- Sits at the tip of a drone's arm and carries two motors on one vertical axis, one above and one below.
- Datum: motor axis, at the height of the arm's axis.
- Arm: tube 31.75 mm across, ending 28 mm from the motor axis, with a vertical 4.1 mm hole at 46 mm for a 4 mm spring pin.
- Upper motor: 54 mm across, four M3 threads 4.5 mm deep on a 25 mm circle, leads 17 mm outboard. M3 × 8 screws.
- The lower motor hangs on a lid with a 53.92 mm spigot, 7 mm high, and three radial M3 threads 3.5 mm above the can's lower edge, the first outboard.
- Two 8 mm lamps, one on each side. The leads must be hooked into the arm by hand; a plug for a 14 mm hole is available.
- Loads: 28 N of lift and 0.9 N·m from each motor. Salt spray.
- 200 a year.

Two motor seats must be square to one arm, so I mill the can from a solid 6061-T6 block. Welding a tube to a socket would pull the seats out of line.

The body is 58 mm across with a 54 mm bore, which leaves a 2 mm wall. Its roof is 3.5 mm thick: an M3 × 8 screw then enters the motor by exactly its 4.5 mm of thread and stays clear of the windings. The height of 35.5 mm leaves at least 1.5 mm of metal above and below the arm's bore.

The arm enters a collar 34.5 mm across and is bonded over 32 mm. The bore is 31.95 mm, for a glue film of 0.1 mm all round. The cross pin holds the arm if the glue ages. A 24 mm passage leads the wires on into the can, and the 14 mm hole opposite lets a hook reach them. The roof has a 9.5 mm lead hole for a grommet. The finished can is anodised.

CAD program (build123d, mm):

```python
"""Motor can. Carries the upper motor on its roof and the lower one on its lid; the arm is bonded and pinned in its collar."""

import math
from build123d import *

CLEAR = {2.5: 2.9, 3: 3.4, 4: 4.5}
LEAD_IN = 0.4
GLUE_GAP = 0.2
LOOM_HOLE = 9.5
ARM_D = 31.75
ARM_START = 28
CAN_D, CAN_BORE, CAN_TOP, CAN_BOTTOM, CAN_FLOOR = 58, 54, 18, -17.5, 3.5
LUG_END, LUG_W, COLLAR_D, COLLAR_END, CAN_PIN, CAN_PIN_D = 33, 35, 34.5, 60, 46, 4
LID_SCREW_Z = -14
LID_SCREW_ANGLES = (0, 120, 240)
LEAD_R = 17
LIGHT_D = 8
PLUG_D = 14
MOTOR_PCD = 25


def polar(r, angle):
    return r * math.cos(math.radians(angle)), r * math.sin(math.radians(angle))


def bolt_circle(d, count, start=0):
    return [polar(d / 2, start + 360 * k / count) for k in range(count)]


def plain(at, along, d, depth, **more):
    return dict(at=list(at), along=list(along), d=d, depth=depth, **more)


def drill(holes):
    """Cuts a list of holes out of the part being built; threads stand at their major diameter."""
    for h in holes:
        with Locations(Plane(h["at"], z_dir=h["along"])):
            Cylinder(h.get("ream", h["d"]) / 2, h["depth"], align=BASE, mode=Mode.SUBTRACT)
            if "tap" in h:
                Cylinder(h["tap"] / 2, h["tap_depth"], align=BASE, mode=Mode.SUBTRACT)


def pierce(points, d):
    with Locations(*points):
        Cylinder(d / 2, 400, mode=Mode.SUBTRACT)


def lead_in(at, along, d):
    with Locations(Plane(at, z_dir=along)):
        Cone(d / 2 + LEAD_IN, d / 2, LEAD_IN, align=BASE, mode=Mode.SUBTRACT)


BASE = (Align.CENTER, Align.CENTER, Align.MIN)
UP = (0, 0, 1)
DOWN = (0, 0, -1)
AFT = (1, 0, 0)
AHEAD = (-1, 0, 0)
MOTOR_SCREWS = bolt_circle(MOTOR_PCD, 4, 45)  # standard motor base: four M3 on a 25 circle
CAN_SIDE_HOLES = ([plain((*polar(CAN_D / 2, a), LID_SCREW_Z), (*polar(-1, a), 0), CLEAR[3], 5, through=True) for a in LID_SCREW_ANGLES]
                  + [plain((0, s * CAN_D / 2, 0), (0, -s, 0), LIGHT_D, 6, through=True) for s in (-1, 1)]
                  + [plain((CAN_D / 2, 0, 0), AHEAD, PLUG_D, 6, through=True), plain((-CAN_PIN, 0, COLLAR_D / 2), DOWN, CAN_PIN_D, COLLAR_D, through=True)])
CAN_PASSAGE = 24

with BuildPart() as can:
    with BuildSketch(Plane.XY.offset(CAN_BOTTOM)) as plan:
        Circle(CAN_D / 2)
        Rectangle(LUG_END, LUG_W, align=(Align.MAX, Align.CENTER))
        fillet(plan.vertices().filter_by(lambda v: abs(abs(v.Y) - LUG_W / 2) < 0.01 and v.X > 1 - LUG_END), 5)
    extrude(amount=CAN_TOP - CAN_BOTTOM)
    with BuildSketch(Plane.YZ.offset(-COLLAR_END)):
        Circle(COLLAR_D / 2)
    extrude(amount=COLLAR_END - LUG_END)
    drill([plain((0, 0, CAN_BOTTOM), UP, CAN_BORE, CAN_TOP - CAN_FLOOR - CAN_BOTTOM),
           plain((-COLLAR_END, 0, 0), AFT, ARM_D + GLUE_GAP, COLLAR_END - ARM_START),
           plain((-COLLAR_END, 0, 0), AFT, CAN_PASSAGE, COLLAR_END - 18)])
    lead_in((0, 0, CAN_BOTTOM), UP, CAN_BORE)
    lead_in((-COLLAR_END, 0, 0), AFT, ARM_D + GLUE_GAP)
    pierce(MOTOR_SCREWS, CLEAR[3])
    pierce([(LEAD_R, 0)], LOOM_HOLE)
    drill(CAN_SIDE_HOLES)

result = can.part
```
